The right flank of a delivery cabinet needs an outer skin. From the cabinet's axis and the floor: below, it meets a round pan of 242 mm radius at 397 mm height; above, a cap 200 mm half wide at 932 mm; at the front, a light band 189 mm half wide from 675 to 705 mm, which ends at y -110. Doors and rear panel begin near x 168, at y ±174 below and ±191 above. Posts have outer faces at x 178.5, y ±100, and pass tapping screws from inside at 540 and 800 mm. A carrying lug outside, seated at x 199, is screwed through the skin to a bar whose face is at x 182.5, at (y, z) = (±16, 893) and (0, 920). It takes 172 N upward, 44 mm out from the bar. Open door arms stop on rubber domes at x 172, y -160, heights 475, 630, 745 and 880 mm, 36 N each. Indoors; 2,000 a year.

The skin has to run from a round foot through a narrow waist to a squarer top, which suits a moulding. I make it in PC-ABS, 3 mm thick, and draw it sideways, so that every boss points along the draw.

Four bosses reach back to the posts and take the tapping screws from inside; no fixing shows. A notch 30.8 mm high lets the light band run 0.4 mm clear above and below.

The lug's load must not bend the skin. Three sleeves fill the space between lug and bar, and the screws pass through them. The lug's moment is 172 × 44 = 7.6 N m. Over the 27 mm between its screw rows that is 280 N, which presses on the one upper sleeve. At 9 mm outside and 4.9 mm inside, this load adds about 6 MPa there.

Four more bosses near the front edge hold the rubber domes by their stems, so the open doors stop on the panel without a separate bracket.

The model, in FreeCAD:

```python
"""Right panel."""

import math
import FreeCAD as App
import Part
from FreeCAD import Vector

WALL = 3
SEAM = 0.4
HINGE_GAP = 3
CLEAR = {3: 3.4, 4: 4.5, 5: 5.5, 6: 6.6}  # ISO 273 clearance holes
PILOT, BOSS_D = 2.8, 7  # for 3.5 tapping screws
INSERT_BOSS = 10
POST = 15
CABIN_ROWS = [(396, 242, 242, 2), (451, 227, 229, 2.4), (506, 215, 217, 3), (561, 204, 208, 3.8), (616, 194, 201, 5), (671, 188, 198, 6),
              (726, 189, 198, 6), (781, 192, 200, 6), (836, 195, 202, 6), (891, 197, 204, 6), (946, 199, 206, 6)]
PAN_TOP = 397
SEAM_X, SEAM_ANGLE, SEAM_ROWS = 168, 35, [(390, 174), (690, 175), (950, 192)]
BAND_Z = 690
BAND_H = 30
BAND_END_Y = -110
CAP_Z = 932
LUG_SCREWS = [(-16, 893), (16, 893), (0, 920)]
LUG_SEAT_X = 199
BAR_T = 4
CABIN_POST = (171, 100)
PANEL_SCREW_Z = (540, 800)
HINGE = (173, -134)
DOOR_SWING = 75
DOOR_ARM_EDGES = (-2, 6)
DOOR_ARM_Z = {"lower": (475, 630), "upper": (745, 880)}
BUMPER_D = 7
BUMPER_REACH = 25
LEFT = Vector(-1, 0, 0)
RIGHT = Vector(1, 0, 0)


def tan(degrees):
    return math.tan(math.radians(degrees))


def polar(r, degrees):
    return r * math.cos(math.radians(degrees)), r * math.sin(math.radians(degrees))


def pin(at, way, d, length, draft=0.6):
    """A round boss or core pin that is d across at its start; a negative draft widens it."""
    return Part.makeCone(d / 2, d / 2 - length * tan(draft), length, Vector(*at), way)


def ring_of(z, a, b, n, inset=0, start=90, count=64):
    """The closed outline |x/a|^n + |y/b|^n = 1 at height z, moved inward by inset."""
    points = []
    for k in range(count):
        c, s = polar(1, start + 360 * k / count)
        r = (abs(c) ** n + abs(s) ** n) ** (-1 / n)
        normal = Vector(math.copysign(abs(c) ** (n - 1), c) / a, math.copysign(abs(s) ** (n - 1), s) / b, 0)
        normal.normalize()
        points.append(Vector(a * r * c, b * r * s, z) - normal * inset)
    curve = Part.BSplineCurve()
    curve.interpolate(Points=points, PeriodicFlag=True, Parameters=[float(k) for k in range(count + 1)])
    return Part.Wire([curve.toShape()])


def cabin_row(z):
    low, high = next((a, b) for a, b in zip(CABIN_ROWS, CABIN_ROWS[1:]) if z <= b[0])
    return [u + (v - u) * (z - low[0]) / (high[0] - low[0]) for u, v in zip(low[1:], high[1:])]


def skin_x(y, z):
    a, b, n = cabin_row(z)
    return a * (1 - abs(y / b) ** n) ** (1 / n)


def cabin_body(inset=0):
    return Part.makeLoft([ring_of(*row, inset, -90) for row in CABIN_ROWS], True, False, False, 8)


def seam_zone(gap):
    """What lies to the right of the front and the rear seam, gap clear of their middles."""
    way, rings = Vector(*polar(1, -SEAM_ANGLE), 0), []
    for z, y in SEAM_ROWS:
        on = Vector(SEAM_X, -y, z) + Vector(*polar(gap, 90 - SEAM_ANGLE), 0)
        near, far = on - way * 20, on + way * 260
        rings.append(Part.makePolygon([near, far, Vector(far.x, -far.y, z), Vector(near.x, -near.y, z), near]))
    return Part.makeLoft(rings, True, True)


def panel_zone():
    """The room of the right side panel."""
    height = CAP_Z - PAN_TOP - 2 * SEAM
    room = Part.makeBox(900, 900, height, Vector(-450, -450, PAN_TOP + SEAM))
    band_h = BAND_H + 2 * SEAM
    band = Part.makeBox(900, 300, band_h, Vector(-450, BAND_END_Y + SEAM - 300, BAND_Z - band_h / 2))
    return seam_zone(HINGE_GAP / 2).common(room).cut(band)


def cabin_wall(zone):
    """The cabin's skin within a zone."""
    return zone.common(cabin_body()).cut(cabin_body(WALL))


def bumper_seats(level):
    """The middle of each dome that an arm's front edge touches when the leaf is open."""
    swing = App.Rotation(Vector(0, 0, 1), DOOR_SWING)
    seat = Vector(*HINGE, 0) + swing.multVec(Vector(-BUMPER_REACH, DOOR_ARM_EDGES[0] - BUMPER_D / 2, 0))
    return [(seat.x, seat.y, z) for z in DOOR_ARM_Z[level]]


def make_right_panel():
    post_face = CABIN_POST[0] + POST / 2
    bosses, cores = [], []

    # cored screw bosses, from their mouths into the wall that carries them
    for z in PANEL_SCREW_Z:
        for y in (-CABIN_POST[1], CABIN_POST[1]):
            length = skin_x(y, z) - WALL / 2 - post_face
            bosses.append(pin((post_face, y, z), RIGHT, BOSS_D, length, -0.6))
            cores.append(pin((post_face, y, z), RIGHT, PILOT, length - 1))

    for y, z in LUG_SCREWS:  # sleeves between lug and lug bar
        mouth = (post_face + BAR_T, y, z)
        bosses.append(pin(mouth, RIGHT, 9, skin_x(y, z) - WALL / 2 - post_face - BAR_T, -0.6))
        bosses.append(pin((LUG_SEAT_X, y, z), LEFT, INSERT_BOSS, WALL, -3))
        cores.append(pin(mouth, RIGHT, CLEAR[4] + 0.4, 20))

    # cored bosses for the stems of rubber domes, which end within the slanted wall of the cabin
    mid_wall = cabin_body(WALL / 2)
    for x, y, z in bumper_seats("lower") + bumper_seats("upper"):
        to_skin = skin_x(y, z) - x
        bosses.append(pin((x, y, z), RIGHT, BOSS_D, to_skin + WALL, -0.6).common(mid_wall))
        cores.append(pin((x, y, z), RIGHT, PILOT, to_skin - WALL))

    panel = cabin_wall(panel_zone())
    for boss in bosses:
        panel = panel.fuse(boss)
    for core in cores:
        panel = panel.cut(core)
    return panel


result = make_right_panel()
Part.show(result)
```
